- Use: turns an adjusting shaft through 120 degrees, locks it in six or more even settings and shows which.
- Datum: the shaft's step, where the knob rests; distances run outward.
- Shaft: 5.85 mm, with flats 4.35 mm apart up to 13.5 mm. There a fixed 12 mm washer ends the knob's travel.
- Spring: 12 mm outside, 10 mm inside, 9.5 mm long as fitted, pressing between knob and washer.
- Fixed pin: 4 mm diameter, 15.5 mm off the axis, level with it and to its right as seen from outside, ending at 4 mm. At the middle setting the shaft's flats face it.
- Machine's cover: 0.7 mm inside the datum, with a mark above the knob.
- A pressed-in lid, 43.1 mm across with a 4 mm skirt, closes the outer end.
- Back torque from the shaft: 0.58 N m.
- Floury fingers; brushing. 100,000 a year.

Pull, turn, release: the knob slides on the shaft's flats and drops over the pin. Seven through-holes, 20 degrees apart, give the settings; the pin holds the back torque with 37 N.

The floor is 4 mm thick, which leaves the spring its 9.5 mm. A hub inside the spring meets the washer after 2.5 mm of pull. The holes open into an arc groove 2 mm deep on the inner face. At full pull the pin has left its hole by 0.5 mm but still stands 1.5 mm in the groove, whose ends stop the knob at 120 degrees.

So many features in one piece suit zinc die casting. Holes and hollow lie along the pull, with draft, and the wall is 2 mm. Only the lid's seat, 43 mm wide and 4 mm deep, is bored afterwards. Then it is chromed.

The outside flares from 41.5 to 46 mm, so fingers can pull it. Seven ticks on the neck are read against the cover's mark.

The part in CadQuery (millimetres):

```python
"""Knob. The index pin rides in an arc groove, whose ends stop the knob, and drops into a hole at each setting.

z runs outward from the shaft's step; at the middle setting x points up, to the cover's mark.
"""

from math import cos, radians, sin, sqrt, tan
import cadquery as cq

LEAD = 0.4  # chamfer that leads the lid into its seat
PIVOT_D = 6
FLATS = 4.5
KNOB_L = 18.5
KNOB_D = 46
NECK_D = 41.5
NECK_L = 5.5
FLARE_L = 7.5
KNOB_WALL, KNOB_FLOOR, KNOB_HUB_D, DRAFT = 2, 4, 8.8, 1.5
SETTINGS = 7
STEP = 20
INDEX_R = 15.5
INDEX_HOLE = 4.3
GROOVE_H = 2
PULL = 2.5
SWING = (SETTINGS - 1) * STEP / 2
TICK_W, TICK_L = 0.8, 5
WASHER_Z = 13.5
SPRING_L = WASHER_Z - KNOB_FLOOR
CAP_D = 43
CAP_SEAT = 4


def knob_form(inset):
    """The knob's flared outline, or with an inset the room inside it."""
    lean = tan(radians(DRAFT))
    floor = KNOB_FLOOR if inset else 0
    neck, mouth = NECK_D / 2 - inset, KNOB_D / 2 - inset
    brim = (mouth - (KNOB_L - NECK_L - FLARE_L) * lean, NECK_L + FLARE_L)
    return (
        cq.Workplane("XZ")
        .moveTo(neck + floor * lean, floor)
        .lineTo(neck + NECK_L * lean, NECK_L)
        .spline([brim], tangents=[(lean, 1), (lean, 1)], includeCurrent=True)
        .lineTo(mouth, KNOB_L)
        .lineTo(0, KNOB_L)
        .lineTo(0, floor)
        .close()
        .revolve(360, (0, 0, 0), (0, 1, 0))
        .edges("<Z")
        .fillet(0.8)
    )


def pivot_outline(plane, grow):
    """The pivot's round with two flats, grown all round."""
    r, y = PIVOT_D / 2 + grow, FLATS / 2 + grow
    x = sqrt(r**2 - y**2)
    return (
        plane.moveTo(-x, -y)
        .lineTo(x, -y)
        .threePointArc((r, 0), (x, y))
        .lineTo(-x, y)
        .threePointArc((-r, 0), (-x, -y))
        .close()
    )


def polar(r, angle):
    return r * cos(radians(angle)), r * sin(radians(angle))


bored = True

hub = SPRING_L - PULL
lean = tan(radians(DRAFT))
knob = knob_form(0).cut(knob_form(KNOB_WALL))
if bored:
    knob = knob.faces(">Z").workplane(origin=(0, 0, KNOB_L)).hole(CAP_D, CAP_SEAT)
    knob = knob.faces(">Z").edges(cq.selectors.RadiusNthSelector(0)).chamfer(LEAD)

knob = knob.union(
    cq.Workplane(obj=cq.Solid.makeCone(KNOB_HUB_D / 2 + hub * lean, KNOB_HUB_D / 2, hub, cq.Vector(0, 0, KNOB_FLOOR)))
)
knob = knob.edges(
    cq.selectors.BoxSelector(
        (-KNOB_HUB_D, -KNOB_HUB_D, KNOB_FLOOR - 0.1),
        (KNOB_HUB_D, KNOB_HUB_D, KNOB_FLOOR + 0.1),
        boundingbox=True,
    )
).fillet(0.3)

pivot = pivot_outline(cq.Workplane("XY"), 0).workplane(offset=KNOB_L)
knob = knob.cut(pivot_outline(pivot, KNOB_L * tan(radians(0.6))).loft(ruled=True))

index_hole = cq.Solid.makeCone(INDEX_HOLE / 2 + KNOB_FLOOR * lean, INDEX_HOLE / 2, KNOB_FLOOR)
knob = knob.cut(
    cq.Workplane("XY").polarArray(INDEX_R, -90 - SWING, 2 * SWING, SETTINGS).eachpoint(index_hole)
)

inner = INDEX_R - (INDEX_HOLE + 0.3) / 2
outer = INDEX_R + (INDEX_HOLE + 0.3) / 2
groove = (
    cq.Workplane("XY")
    .moveTo(*polar(outer, -90 - SWING))
    .threePointArc(polar(outer, -90), polar(outer, -90 + SWING))
    .tangentArcPoint(polar(inner, -90 + SWING), relative=False)
    .threePointArc(polar(inner, -90), polar(inner, -90 - SWING))
    .tangentArcPoint(polar(outer, -90 - SWING), relative=False)
    .close()
    .extrude(GROOVE_H)
)
knob = knob.cut(groove)

tick = cq.Solid.makeCone(TICK_W * 0.7, TICK_W / 2, TICK_L)
knob = knob.cut(
    cq.Workplane("XY").polarArray(NECK_D / 2 + 0.1, -SWING, 2 * SWING, SETTINGS).eachpoint(tick)
)

result = knob
```
